- Holds a toaster's lift down by a magnet and works its mains switch. 300,000 a year.
- Datum: x along the toaster from its middle, y across, z above the worktop; latched position. Stroke: 56 mm up.
- Guide: 5 mm upright rod at x = 79, y = 16.
- On that rod it traps a buffer spring (7.2 mm outside) under an 8 mm sleeve with a collar. The stack is 23 mm high, and the sleeve sinks 8 mm.
- Two springs hook on at x = 79, y = -6 and 38, and pull 3.7 N each, upward.
- Magnet's poles: z = 43 at x = 98, y = -20. A 2 mm keeper hangs there on a 3 mm rivet and needs 0.5 mm of play.
- Switch cam: back at x = 89, 3 mm rivets at y = 33, z = 38 and 49.
- The chamber wall, x = 65.5 to 66.3, has a guide slot 14.3 mm wide at y = 0, ending at z = 86.5.
- The lift's plate crosses at y = 0 and comes down to z = 42.
- Load: 25 N from the hand, down to the magnet.

Rod, magnet, cam and wall slot all lie in different places, so I join them with one upright web. Flanges reach out to rod, magnet and wall, and the cam is riveted flat to the web. It is 1.5 mm galvanised steel from a progressive die, tumbled so that its edges run smoothly.

The lower flange has a 5.2 mm hole for the rod and the upper one an 8.2 mm hole for the sleeve. The space between them is the 23 mm that the buffer needs. The spring hooks lie 22 mm either side of the rod, so their pulls balance.

A tongue 14 mm wide runs through the wall's slot. It stops the slider turning and, at the slot's upper end, ends the stroke. The web is cut down to z = 41 where the lift's plate crosses, which leaves 1 mm.

The keeper's shelf is at z = 45.5: 2 mm of keeper and 0.5 mm of play. With 25 N acting 9 mm from the web it sees 30 MPa.

The part in CadQuery (millimetres):

```python
"""Latch slider."""

import math

import cadquery as cq

SLOT_X = -11
HALF_L = 76.5
FRONT_X = SLOT_X + HALF_L
ROD_X, ROD_Y = 79, 16
BEARING_D, SPRING_Y, HOOK_PITCH = 5.2, (ROD_Y - 22, ROD_Y + 22), 4.5
SLIDER_T, SLIDER_Z, SLIDER_TOP, SLIDER_X, SADDLE_Z, TONGUE_W = 1.5, 29, 55, 89, 41, 14
SPACER_D = 8
MAGNET_X = 98
MAGNET_Y = -20
MAGNET_TOP = 43
KEEPER_T = 2
KEEPER_PLAY = 0.5
SHELF_Z = MAGNET_TOP + KEEPER_T + KEEPER_PLAY
SWITCH_Y = 33
RIVET_HOLE = 3.1
ACTUATOR_RIVET_Z = (38, 49)


def bent(y, points, t, width):
    """A strip of sheet along a centre line (flange end, bend, leg end), half its width to each side of y."""
    (tip, _), (x, z), (_, foot) = points
    dx, dz = math.copysign(t / 2, tip - x), math.copysign(t / 2, foot - z)
    return (
        cq.Workplane("XZ", origin=(0, y, 0))
        .polyline([(tip, z + dz), (x + dx, z + dz), (x + dx, foot), (x - dx, foot), (x - dx, z - dz), (tip, z - dz)])
        .close()
        .extrude(width / 2, both=True)
        .edges("|Y").edges(cq.selectors.NearestToPointSelector((x + dx, y, z + dz))).fillet(t)
        .edges("|Y").edges(cq.selectors.NearestToPointSelector((x - dx, y, z - dz))).fillet(2 * t)
    )


t = SLIDER_T
mid, low, high, shelf = SLIDER_X - t / 2, SLIDER_Z + t / 2, SLIDER_TOP - t / 2, SHELF_Z + t / 2

slider = (
    cq.Workplane("YZ", origin=(SLIDER_X - t, 0, 0))
    .polyline([
        (MAGNET_Y - 11, SLIDER_Z + 3), (SWITCH_Y + 9, SLIDER_Z + 3), (SWITCH_Y + 9, SLIDER_TOP - 1), (ROD_Y + 12, SLIDER_TOP - 1),
        (ROD_Y + 12, SLIDER_TOP - 4), (ROD_Y - 12, SLIDER_TOP - 4), (ROD_Y - 12, SADDLE_Z), (MAGNET_Y - 11, SADDLE_Z),
    ])
    .close()
    .pushPoints([(SWITCH_Y, z) for z in ACTUATOR_RIVET_Z])
    .circle(RIVET_HOLE / 2)
    .extrude(t)
)
slider = (
    slider
    .union(bent(ROD_Y, [(ROD_X - 7, low), (mid, low), (mid, low + 4)], t, SPRING_Y[1] - SPRING_Y[0] + 8))
    .union(bent(ROD_Y, [(ROD_X - 7, high), (mid, high), (mid, high - 5)], t, 20))
    .union(bent(MAGNET_Y, [(MAGNET_X + 5, shelf), (mid, shelf), (mid, SADDLE_Z - 1)], t, 20))
)
tongue = cq.Workplane("XY", origin=(FRONT_X - 1, 0, SLIDER_Z)).box(ROD_X - FRONT_X - 5, TONGUE_W, t, centered=(False, True, False))
slider = slider.union(tongue)

bearing_hole = cq.Workplane("XY", origin=(ROD_X, ROD_Y, SLIDER_Z)).circle(BEARING_D / 2).extrude(t)
spacer_hole = cq.Workplane("XY", origin=(ROD_X, ROD_Y, SLIDER_TOP)).circle(SPACER_D / 2 + 0.1).extrude(-t)
magnet_hole = cq.Workplane("XY", origin=(MAGNET_X, MAGNET_Y, SHELF_Z)).circle(RIVET_HOLE / 2).extrude(t)
hook_holes = (
    cq.Workplane("XY", origin=(0, 0, SLIDER_Z))
    .pushPoints([(ROD_X + dx, y) for y in SPRING_Y for dx in (-HOOK_PITCH / 2, HOOK_PITCH / 2)])
    .circle(1)
    .extrude(t)
)

result = slider.cut(bearing_hole).cut(spacer_hole).cut(magnet_hole).cut(hook_holes)
```
